800,000 of these a year: the small gear that takes a toy aircraft's motor round a right angle to its rotor, at 28:9.

Measure along the motor's shaft from the rotor's axis. The shaft is 0.8 mm thick and ends at 2.5 mm. From 4.0 to 5.9 mm it carries fine straight ridges, 0.87 mm over their crests. The motor's nose is at 7.0 mm, and the motor can creep 0.3 mm away from the rotor.

The mating crown gear has 28 teeth of module 0.3, between 4.1 and 4.9 mm from the rotor's axis. Their tips are 1.2 mm and their roots 1.85 mm from the motor shaft's centre. We will generate its flanks from your tooth, with 20° pressure angle and 0.12 mm of backlash. The slot round your gear is 4.6 mm wide.

Peak torque is 1.0 mN m, and top speed 46,000 rpm, with a trace of grease.

The ratio fixes nine teeth, so the pitch radius is 1.35 mm. So few teeth would be undercut, and a profile shift of 0.3 module thickens their roots. I stop the tips at 1.71 mm: that leaves a land of 0.15 mm on each tooth and 0.14 mm to the crown's roots.

The peak load is 1.0 / 1.35 = 0.74 N. On a single tooth, over the crown's 0.8 mm of face, that bends the root with about 15 MPa. Acetal carries this easily and runs well against another plastic with little grease.

The gear reaches from 3.7 to 6.2 mm. Its teeth overlap the crown's by 0.4 mm or more at both ends, so the motor's creep doesn't matter.

At the motor's end a collar of 3.5 × 0.8 mm joins the teeth and gives the mould a gate away from them. The bore is 0.75 mm, and the shaft's ridges bite into it; 0.7 mm of wall is left under the teeth.

The part in CadQuery (millimetres):

```python
"""Pinion. z = 0 is the collar's face toward the motor, 6.2 mm from the rotor's axis; z runs toward the rotor."""

import math
import cadquery as cq

MOTOR_SHAFT_D = 0.8
PINION_PRESS = 0.05
MODULE = 0.3
PRESSURE_ANGLE = 20
PINION_TEETH = 9
PINION_SHIFT = 0.3
PINION_L = 2.5
PINION_COLLAR_D, PINION_COLLAR_L = 3.5, 0.8


def tan(degrees):
    return math.tan(math.radians(degrees))


def polar(r, degrees):
    return r * math.cos(math.radians(degrees)), r * math.sin(math.radians(degrees))


PINION_R = MODULE * PINION_TEETH / 2
PINION_BASE_R = PINION_R * math.cos(math.radians(PRESSURE_ANGLE))
PINION_TIP_R, PINION_ROOT_R = (PINION_R + MODULE * (PINION_SHIFT + depth) for depth in (0.9, -1.2))


def pinion_half_tooth(r):
    """Half the angle that an involute tooth spans at radius r, in degrees."""
    involute = lambda a: math.tan(a) - a
    at_pitch = (math.pi / 2 + 2 * PINION_SHIFT * tan(PRESSURE_ANGLE)) / PINION_TEETH
    return math.degrees(at_pitch + involute(math.radians(PRESSURE_ANGLE)) - involute(math.acos(min(PINION_BASE_R / r, 1))))


radii = (PINION_ROOT_R + 0.01, PINION_BASE_R, (PINION_BASE_R + PINION_TIP_R) / 2, PINION_TIP_R)
step = 360 / PINION_TEETH
outline = cq.Workplane("XY").moveTo(*polar(radii[0], -pinion_half_tooth(radii[0])))
for i in range(PINION_TEETH):
    rising, falling = [[polar(r, i * step + side * pinion_half_tooth(r)) for r in radii] for side in (-1, 1)]
    outline = (
        outline.lineTo(*rising[1])
        .threePointArc(rising[2], rising[3])
        .lineTo(*falling[3])
        .threePointArc(falling[2], falling[1])
        .lineTo(*falling[0])
        .threePointArc(
            polar(radii[0], (i + 0.5) * step),
            polar(radii[0], (i + 1) * step - pinion_half_tooth(radii[0])),
        )
    )

collar = cq.Workplane("XY").circle(PINION_COLLAR_D / 2).extrude(PINION_COLLAR_L)
pinion = (
    outline.close()
    .extrude(PINION_L)
    .union(collar)
    .faces(">Z")
    .workplane(origin=(0, 0, PINION_L))
    .hole(MOTOR_SHAFT_D - PINION_PRESS)
)
pinion = pinion.edges("%CIRCLE").edges(cq.selectors.RadiusNthSelector(0)).chamfer(0.12)

result = pinion
```
